A robot's track is pulled by two toothed discs side by side, and this is the one nearer the chassis, needed 2,000 times a year for dry indoor use. The track has a 9 mm pitch, round knuckles 3.6 mm across and windows 3.5 mm wide for the teeth; the other disc has 18 teeth, one of them in line with each of its three M3 threaded posts, which stand 120° apart at 13 mm radius and end against this disc. An 11 mm hub passes through the middle without driving it, and at stall a single tooth may take the whole 23 N pull.

Torque arrives through the three posts, so the middle needs only a clearance hole, 11.3 mm for the 11 mm hub. Countersunk screws centre the disc on the posts.

It is a flat profile, laser-cut from 2.28 mm 5052 and anodised. That thickness leaves 0.6 mm each side in the track's windows.

Eighteen teeth at 9 mm pitch put the knuckles' centres at 25.9 mm radius. The root circle, at 23.9 mm, clears the knuckles by 0.25 mm. The teeth reach 26.8 mm and taper to rounded tips, so that they enter the windows easily. With 23 N at its tip, a tooth 4.5 mm wide at the root sees about 9 MPa.

There are six teeth from post to post, so the disc lines up with its partner in any of three positions. Three windows between the posts save weight, and a 2.3 mm hole marks one tooth.

The model, in build123d:

```python
"""Inner sprocket disc."""

import functools
import math
from build123d import *

SHEET = 2.28
M3_HOLE = 3.2
M3_SINK = 5.6
PITCH = 9
KNUCKLE_R = 1.8
TEETH, TOOTH_ROOT, TOOTH_TIP = 18, 4.4, 2.6
PITCH_R = PITCH / 2 / math.sin(math.pi / TEETH)
ROOT_R, TIP_R = PITCH_R - KNUCKLE_R - 0.25, 26.8
POST_R = 13
HUB_D = 11
SPIGOT_D = 7.5
SPIGOT_FLATS = 6
cached = functools.cache


def outline(corners):
    """A face through corners (x, y) or (x, y, radius)."""
    points = [c[:2] for c in corners]
    area = sum(a[0] * b[1] - b[0] * a[1] for a, b in zip(points, points[1:] + points[:1]))
    with BuildSketch() as face:
        Polygon(*(points if area > 0 else points[::-1]), align=None)
        for x, y, radius in (c for c in corners if len(c) == 3):
            fillet(face.vertices().sort_by_distance((x, y, 0))[0], radius)
    return face.sketch


def both_sides(half):
    """The corners of an outline that is symmetric about the x axis, from those of its left half."""
    return half + [(c[0], -c[1], *c[2:]) for c in reversed(half) if c[1]]


def sprocket_disc(inner):
    with BuildPart() as disc:
        with BuildSketch():
            Circle(ROOT_R)
            tooth = outline(both_sides([(ROOT_R - 1, TOOTH_ROOT / 2 + 0.35), (TIP_R, TOOTH_TIP / 2, 0.7)]))
            with PolarLocations(0, TEETH):
                add(tooth)
            with BuildSketch(mode=Mode.PRIVATE) as window:
                Circle(18.5)
                with Locations((-10.3, 0)):
                    Rectangle(20, 40, align=(Align.MAX, Align.CENTER), mode=Mode.INTERSECT)
                fillet(window.vertices(), 2)
            with PolarLocations(0, 3):
                add(window.sketch, mode=Mode.SUBTRACT)
            with Locations((20.3, 0)):
                Circle(1.15, mode=Mode.SUBTRACT)  # marks the teeth that line up
            if inner:
                Circle(HUB_D / 2 + 0.15, mode=Mode.SUBTRACT)
            else:
                add(spigot(0.15), mode=Mode.SUBTRACT)
        extrude(amount=SHEET)
        with Locations((0, 0, SHEET)), PolarLocations(POST_R, 3):
            CounterSinkHole(M3_HOLE / 2, M3_SINK / 2, SHEET, 90)
    return disc.part


def spigot(play=0):
    with BuildSketch() as flats:
        Circle(SPIGOT_D / 2 + play)
        Rectangle(2 * SPIGOT_D, SPIGOT_FLATS + 2 * play, mode=Mode.INTERSECT)
    return flats.sketch


@cached
def make_inner_sprocket_disc():
    return sprocket_disc(inner=True)


result = make_inner_sprocket_disc()
```
